The tool flange of a robot runs in a crossed roller bearing, whose split outer ring must be clamped lengthwise. This part clamps it and holds the front seal.

Zero is the screw face in the wrist housing, forward is plus, in mm:
- Bearing: 90 outside, its front face at −2, in a 90 bore.
- Housing: eight M3 threads on a 100 circle, in a recess 114.06 across that ends at +4. A groove 92.35 across and 1.8 deep at the bore's mouth holds a 90 × 1.5 O-ring.
- Flange: its seal land is 70 across and ends at +6. The seal is 70 × 78 × 5.
- Tool: turns past at +8.

The tool weighs 10 kg, centred 100 ahead of the bearing and 80 off its axis, at up to 3 g. Grease must stay in, and dust and splashes out. We need 2,000 a year.

The clamp has to press on the bearing and on nothing else. A nose of 89.95 mm reaches down to the outer ring, while the rim stays 0.2 mm off the screw face, so the screws' whole force goes into the ring. The O-ring closes that gap: between nose and groove it has 1.2 mm for a 1.5 mm cord. The screws pull 5.4 mm outside the nose's edge and so roll the retainer a little: at 1 kN each the rim's edge sinks by some 0.13 mm, and from about 1.5 kN each it would rest on the housing and take part of the force. So tighten them to 0.6 N m, which gives about 1 kN.

The seal goes in from behind, into a 78 mm pocket. A lip at the front, 1.2 mm thick with a 72 mm bore, keeps it in and clears the turning land by 1 mm.

The rim is 114 mm across and centred by the recess. The front lies at +6, with the M3 heads sunk 3 mm, so 2 mm is free to the tool. At 3 g the tool tilts the bearing with up to 294 × 0.128 = 38 N m, which adds 2 × 38 / (8 × 0.05) = 190 N at the worst screw, besides some 23 N of straight pull.

Aluminium 6061 keeps the wrist light. The ring is turned from hollow bar, drilled and tumbled.

CAD program (build123d, mm):

```python
"""Bearing retainer. z points forward from the wrist centre; the brief's zero, the screw face, lies at z = 88."""

import math
from typing import NamedTuple
from build123d import *

class Cut(NamedTuple):
    """A machined feature. Its mouth looks along way and lies at that level; spots are in the two other axes."""

    kind: str  # drill, passage (blind, ends in the drill's point), tap, ream, sink (counterbore), seat (H7, with lead-in), recess, face, pocket, keyseat
    way: str
    at: float
    spots: list
    d: object  # diameter, or (width, height) of a face, pocket or keyseat
    depth: float
    through: bool = False
    cored: float = 0  # the hole that is there before the cut
    pitch: float = 0  # of a fine thread


def polar(radius, angle, centre=(0, 0)):
    return centre[0] + radius * math.cos(math.radians(angle)), centre[1] + radius * math.sin(math.radians(angle))


def ring(circle, count, start=0, centre=(0, 0)):
    return [polar(circle / 2, start + 360 * k / count, centre) for k in range(count)]


FLANGE_FACE = 100  # from the wrist centre
LEAD_IN = 0.5
POCKET_R = 9.5
PITCH = {3: 0.5, 4: 0.7, 5: 0.8, 6: 1, 8: 1.25, 10: 1.5, 12: 1.75, 16: 2}
CLEAR = {3: 3.4, 4: 4.5, 5: 5.5, 6: 6.6, 8: 9, 10: 11, 12: 13.5}
RING_FRONT = 92
J6_BEARING, J6_BEARING_REAR = (60, 90, 13), 73
J6_BEARING_FRONT = J6_BEARING_REAR + J6_BEARING[2]
FRONT_SEAL = (70, 78, 5)
SPIGOT_HEIGHT = 6
RETAINER_D = 109
RETAINER_SEAT = 88
RETAINER_FRONT, RETAINER_BACK, RETAINER_RIM = FLANGE_FACE - SPIGOT_HEIGHT, RETAINER_SEAT + 0.2, 114  # it stands off the housing, and so clamps the bearing's outer ring
WRIST_RETAINER_TAPS = Cut("tap", "+X", RETAINER_SEAT, ring(100, 8, 22.5), 3, 9)
RETAINER = [(82, J6_BEARING_FRONT), (89.2, J6_BEARING_FRONT), (89.95, J6_BEARING_FRONT + 0.4), (89.95, RETAINER_BACK), (RETAINER_RIM, RETAINER_BACK), (RETAINER_RIM, RING_FRONT),
            (RETAINER_D, RING_FRONT), (RETAINER_D, RETAINER_FRONT - 0.5), (RETAINER_D - 1, RETAINER_FRONT), (72, RETAINER_FRONT), (72, RETAINER_FRONT - 1.2),
            (FRONT_SEAL[1], RETAINER_FRONT - 1.2), (FRONT_SEAL[1], J6_BEARING_FRONT + 1.5)]
RETAINER_SINKS = Cut("sink", "+Z", RETAINER_FRONT, WRIST_RETAINER_TAPS.spots, 6, 3)
RETAINER_HOLES = Cut("drill", "+Z", RETAINER_FRONT, WRIST_RETAINER_TAPS.spots, CLEAR[3], RETAINER_FRONT - RETAINER_SEAT, True)
CUT = Mode.SUBTRACT


def point(way, at, spot=(0, 0)):
    """The point at that level of the axis, and at that spot in the two other axes."""
    place = list(spot)
    place.insert("XYZ".index(way[-1]), at)
    return Vector(*place)


def direction(way):
    return point(way, -1 if way[0] == "-" else 1)


def seat(way, at, spot=(0, 0), turn=0):
    """The place of a piece whose z axis points that way."""
    return Plane(point(way, at, spot), x_dir=point(way, 0, (1, 0)), z_dir=direction(way)).location * Rot(0, 0, turn)


def oblong(spot, width, height, radius=0, angle=0):
    with BuildSketch() as sketch:
        with Locations(spot):
            if radius:
                RectangleRounded(width, height, radius, rotation=angle)
            else:
                Rectangle(width, height, rotation=angle)
    return sketch.sketch


def half_section(profile):
    """The half section of a round piece, from its (diameter, height) corners."""
    return Face(Wire.make_polygon([(d / 2, 0, z) for d, z in profile]))


def thread_pitch(cut):
    return cut.pitch or PITCH[cut.d]


def drilled_depth(cut):
    """How deep the drill's full diameter goes under a blind thread or reamed hole."""
    return cut.depth + (2 * thread_pitch(cut) if cut.kind == "tap" else 1)


def cutter(cut):
    """The room that a feature takes, below its mouth at z = 0."""
    if cut.kind in ("face", "pocket"):
        return Solid.extrude(oblong((0, 0), *cut.d, POCKET_R * (cut.kind == "pocket")).face(), (0, 0, -cut.depth))
    if cut.kind == "keyseat":
        with BuildSketch() as slot:
            SlotOverall(*cut.d[::-1], rotation=90)
        return Solid.extrude(slot.sketch.face(), (0, 0, -cut.depth))
    profile = [(0, 0), (cut.d, 0), (cut.d, -cut.depth), (0, -cut.depth)]
    if cut.kind == "seat":
        profile[1:2] = [(cut.d + 2 * LEAD_IN, 0), (cut.d, -LEAD_IN)]
    if cut.kind == "passage":
        profile[-1] = (0, -cut.depth - 0.3 * cut.d)
    if cut.kind in ("tap", "ream") and not cut.through:
        core = cut.d - (thread_pitch(cut) if cut.kind == "tap" else 0.2)
        profile[-1:] = [(core, -cut.depth), (core, -drilled_depth(cut)), (0, -drilled_depth(cut) - 0.18 * core)]
    return Solid.revolve(half_section(profile), 360, Axis.Z)


def machine(*cuts, frame=Location()):
    """Cuts faces, seats and patterns of holes."""
    for cut in cuts:
        tool = cutter(cut)
        add([tool.moved(frame * seat(cut.way, cut.at, spot)) for spot in cut.spots], mode=CUT)


with BuildPart() as retainer:
    revolve(half_section(RETAINER), Axis.Z)
    machine(RETAINER_SINKS, RETAINER_HOLES)

result = retainer.part
```
